In a robot's wrist, an M12 nut clamps a gear, this part and two bearings in one stack against a shaft's shoulder.

- It fills the 4 mm between the inner ring of a ball bearing 6002 and the gear.
- Shaft: 15.01 mm, ground.
- A fixed plate, 3 mm thick, lies on the bearing's outer ring and reaches to 13.6 mm from the shaft's axis. The part turns inside it at up to 510 rpm and must not touch it or the outer ring.
- It must not tilt the gear or the bearing when the nut is tightened.
- Runs in oil.
- Two per robot: 2,000 a year.

All that matters here is two flat, parallel faces 4 mm apart. A ring turned from C45 tube gives them cheaply, and needs no hardening because nothing slides on it.

The outside is 20 mm. That keeps the ring on the bearing's inner ring and leaves 3.6 mm of air to the fixed plate. The 4 mm length carries the gear 1 mm clear of that plate.

The bore is 15.2 mm, so the ring drops over the shaft with 0.1 mm all round. The faces, not the bore, locate it, and a tight bore would only stop it from lying flat. Edges are broken by 0.3 mm, so that no burr gets under a face.

The model, in CadQuery:

```python
"""Gear spacer. z runs along the shaft from the level of the wrist's centre: the face on the bearing lies at 126, the gear's at 130."""

import cadquery as cq

WRIST_FLOOR = 126
KEEPER_T = 3
TURN_PLANE = WRIST_FLOOR + KEEPER_T + 1

result = (
    cq.Workplane("XY", origin=(0, 0, WRIST_FLOOR))
    .circle(20 / 2)
    .circle(15.2 / 2)
    .extrude(TURN_PLANE - WRIST_FLOOR)
    .edges("%CIRCLE")
    .chamfer(0.3)
)
```
